The drive pinion of a robot track hangs on the lower end of a 40 mm gearbox shaft. Something has to keep it there. Below the pinion, an M12 screw goes up into the shaft's end, with a 19.5 mm lock washer under its head. Your part lies between that lock washer and the pinion.

The pinion's bore opens to 42 mm at its lower face, and its teeth start at 58 mm diameter. Its keyway, 12 mm wide, opens there too and reaches 23.3 mm from the axis. The shaft ends 1 mm inside the bore, so that the clamp force goes into the pinion and not the shaft. We tighten the screw to 10 kN. The helical teeth push along the shaft with about 0.5 kN, in either direction. The part must not reach the teeth. Oil is always present. 60 a year.

It is a thick washer that bridges the pinion's bore. The outside is 52 mm, which leaves a 4.5 mm seat round the 42 mm opening once the edge is chamfered and stays 3 mm inside the roots of the teeth. At the corners of the keyway 1.4 mm of the seat is left, so the washer still covers it.

The screw pushes near the middle while the pinion holds the rim, so the washer bends like a small plate. With 10 kN, the moment across a diameter is about 48 N m. At 6 mm thick, less the bore, the section is 231 mm³ and the mean stress about 210 MPa. S235 would be close to yield, so I use C45. At 4 mm the mean stress would pass 450 MPa, too much even for that. At the edge of the bore the stress is about twice the mean. At 6 mm that is over 400 MPa, and C45 bar yields at about 305 MPa, so this edge gives a little at the first tightening. The whole section yields only at about 106 N m, so the washer holds.

The bore is 13.5 mm, normal clearance for M12. The part is turned from round bar and parted off. All edges get a 0.5 mm chamfer, so that no burr lifts it off the pinion's face. Blackening is enough in oil.

CAD program (build123d, mm):

```python
"""End washer."""

from build123d import *

CLEAR = {4: 4.5, 5: 5.5, 6: 6.6, 8: 9.0, 10: 11.0, 12: 13.5, 16: 17.5}  # ISO 273, medium
SHAFT_SCREW = 12
END_WASHER_D = 52
END_WASHER_T = 6
RING_EDGE = 0.5
UP = (Align.CENTER, Align.CENTER, Align.MIN)
bore = CLEAR[SHAFT_SCREW]
outside = END_WASHER_D
height = END_WASHER_T
edge = RING_EDGE

with BuildPart() as ring:
    Cylinder(outside / 2, height, align=UP)
    Hole(bore / 2)
    if edge:
        chamfer(ring.edges().filter_by(GeomType.CIRCLE), edge)

result = ring.part
```
